Ring piston that locks a robot tool changer; 1,200 a year, greased, one million strokes. Heights from the changer's underside, piston down.
- Cylinder 89 outside, 66 inside; upper stop at 27. Rests at 2, rises 7.5.
- Below 14 a fixed collar, 81.1 bore, seals on it. Lock air above, unlock air below, 4.5 to 8 bar.
- Unlocking must beat 281 N at 4.5 bar.
- Inside, four radial plungers, 10 high, at 30°, 120°, 210° and 300°. Heels are 15° cones: at radius 33.5 with no tool, 34.1 clamped, 35.7 released. Each pushes out with 1,300 N.
- If air fails, the plungers must not drive it back to release.
- 36 lock springs, 4 mm across, 21.3 long, reach a roof at 27.3.
- A 3 mm index pin at radius 37.8, 102°, reaches down to 16.6.
- Two M3 pulling screws, same radius, 12° and 192°.

The inside is a cam under hard line contact, so the whole ring is 440C, turned, hardened through and ground.

From below, the cam has a 71.6 mm relief for released plungers, a 45° ramp that runs them in quickly, a rounded crest, a 6° back taper and the 15° wedge. If a jerk drives the piston up off the wedge, the heels meet the back taper, where their push can drive it no further.

Outside, an 81 mm skirt under an 88.9 mm flange, sealed to the 89 mm cylinder, leaves 1,068 mm² for unlock air, 480 N at 4.5 bar.

The springs sit in 4.2 mm pockets at radius 37.6. The inner O-ring is a slim 2 mm cord, so that 0.8 mm of steel remains between its groove and the pockets; the skirt's wall beside them is also 0.8 mm. No pocket lies behind a heel's line of contact. Groove roots are rounded 0.5 mm, as hard steel cracks from sharp corners. The index hole is 11 mm deep, for the pin at full lift.

The model, in CadQuery:

```python
"""Piston."""

from math import cos, radians, sin, tan
import cadquery as cq

PITCH = {2: 0.4, 2.5: 0.45, 3: 0.5, 5: 0.8}
ROOT_R = 0.6  # in the shoulders of hardened pieces
RING_T = 2
WALL_R = 33
CYLINDER_R = 44.5
LEAD_ANGLE = 30
STOP_Z = 27
PLUNGER_Z = 10
PLUNGER_ANGLES = (30, 120, 210, 300)
HEEL_CROWN = 0.015
PLUNGER_L = 11.5
HEEL_FLAT_R = 0.6
PLUNGER_R = 22
HEEL_R = PLUNGER_R + PLUNGER_L
STROKE, WEDGE, RELIEF_R = 7.5, 15, 35.8
CREST_R, CREST_Z, CREST_ROUND, BACK_TAPER = 34.2, 6, 1.2, 6  # safety land: here the plungers cannot drive the piston back
SKIRT_R, SKIRT_LEAD, FLANGE_Z = 40.5, 0.4, 14.5
GUIDE_GAP, SEAL_GAP = 0.05, 0.1  # on the radius
GROOVE_W = 3.2
GROOVE_H = 2.2
INNER_W = 2.6
INNER_H = 1.7
GROOVE_ROOT = 0.5  # in the grooves of the hardened piston
HEAD_SEAL_Z = 17.1
PISTON_TOP = STOP_Z - STROKE
SPRING_R, SPRING_POCKET_D, SPRING_Z, SPRING_STEP = 37.6, 4.2, 6, 8
SPRING_ANGLES = [a + SPRING_STEP * k for a in PLUNGER_ANGLES for k in range(1, 11) if k != 9]
ROOF_HOLE_R = 37.8  # index pin and release screws
INDEX_ANGLE = 102
INDEX_HOLE = 3.3
INDEX_DEPTH = 11
RELEASE_ANGLES = (12, 192)
RELEASE_TAP = 4.5
RELEASE_DRILL = 6


def polar(r, angle):
    return r * cos(radians(angle)), r * sin(radians(angle))


def bore(r, angles, d, depth, point=False):
    """Holes down from the piston's top, flat or with a drill's point."""
    tip = d / 2 / tan(radians(70)) if point else 0
    drill = turned([(0, 0), (d / 2, 0), (d / 2, -depth), (0, -depth - tip)]).val()
    return (
        cq.Workplane("XY", origin=(0, 0, PISTON_TOP))
        .pushPoints([polar(r, a) for a in angles])
        .eachpoint(lambda place: drill.moved(place), useLocalCoordinates=True)
    )


def turned(points):
    """Revolves a closed (r, z) outline about z."""
    return cq.Workplane("XZ").polyline(points).close().revolve(360, (0, 0, 0), (0, 1, 0))


def rounds_at(body, z):
    """The circular edges at one height, smallest first."""
    return body.edges("%CIRCLE").filter(lambda e: abs(e.Center().z - z) < 0.01).sort(lambda e: e.radius())


def groove(r0, r1, z, width=GROOVE_W):
    return turned([(r0, z - width / 2), (r1, z - width / 2), (r1, z + width / 2), (r0, z + width / 2)])


def lead(depth):
    """The length of a lead-in for an O-ring."""
    return depth / tan(radians(LEAD_ANGLE))


def cam_profile():
    """The piston's inside from the skirt up: relief, 45 degree ramp, crest, back taper, wedge, bore."""
    wedge, back, bore_r = tan(radians(WEDGE)), tan(radians(BACK_TAPER)), WALL_R + SEAL_GAP
    touch_r, touch_z = HEEL_R + HEEL_CROWN, PLUNGER_Z + HEEL_FLAT_R
    rise = (touch_r + wedge * (touch_z - CREST_Z) - CREST_R) / (wedge + back)
    return [(RELIEF_R, RING_T), (RELIEF_R, CREST_Z - RELIEF_R + CREST_R), (CREST_R, CREST_Z), (CREST_R + back * rise, CREST_Z + rise),
            (bore_r, touch_z + (touch_r - bore_r) / wedge), (bore_r, PISTON_TOP)]


def skirt_profile():
    """The piston's outside from the skirt up: lead-in, skirt, flange."""
    flange_r = CYLINDER_R - GUIDE_GAP
    return [(SKIRT_R - SKIRT_LEAD, RING_T), (SKIRT_R, RING_T + lead(SKIRT_LEAD)), (SKIRT_R, FLANGE_Z), (flange_r, FLANGE_Z), (flange_r, PISTON_TOP)]


piston = turned(skirt_profile() + cam_profile()[::-1])
piston = rounds_at(piston, FLANGE_Z)[0].fillet(ROOT_R)
piston = rounds_at(piston, CREST_Z)[0].fillet(CREST_ROUND)
piston = piston.cut(groove(CYLINDER_R - GROOVE_H, CYLINDER_R, HEAD_SEAL_Z))
piston = piston.cut(groove(WALL_R, WALL_R + INNER_H, HEAD_SEAL_Z, INNER_W))
for side in (-1, 1):
    piston = rounds_at(piston, HEAD_SEAL_Z + side * GROOVE_W / 2)[0].fillet(GROOVE_ROOT)
    piston = rounds_at(piston, HEAD_SEAL_Z + side * INNER_W / 2)[-1].fillet(GROOVE_ROOT)

piston = (
    piston
    .cut(bore(SPRING_R, SPRING_ANGLES, SPRING_POCKET_D, PISTON_TOP - SPRING_Z, point=True))
    .cut(bore(ROOF_HOLE_R, [INDEX_ANGLE], INDEX_HOLE, INDEX_DEPTH, point=True))
    .cut(bore(ROOF_HOLE_R, RELEASE_ANGLES, 3, RELEASE_TAP))
    .cut(bore(ROOF_HOLE_R, RELEASE_ANGLES, 3 - PITCH[3], RELEASE_DRILL, point=True))
)

result = piston
```
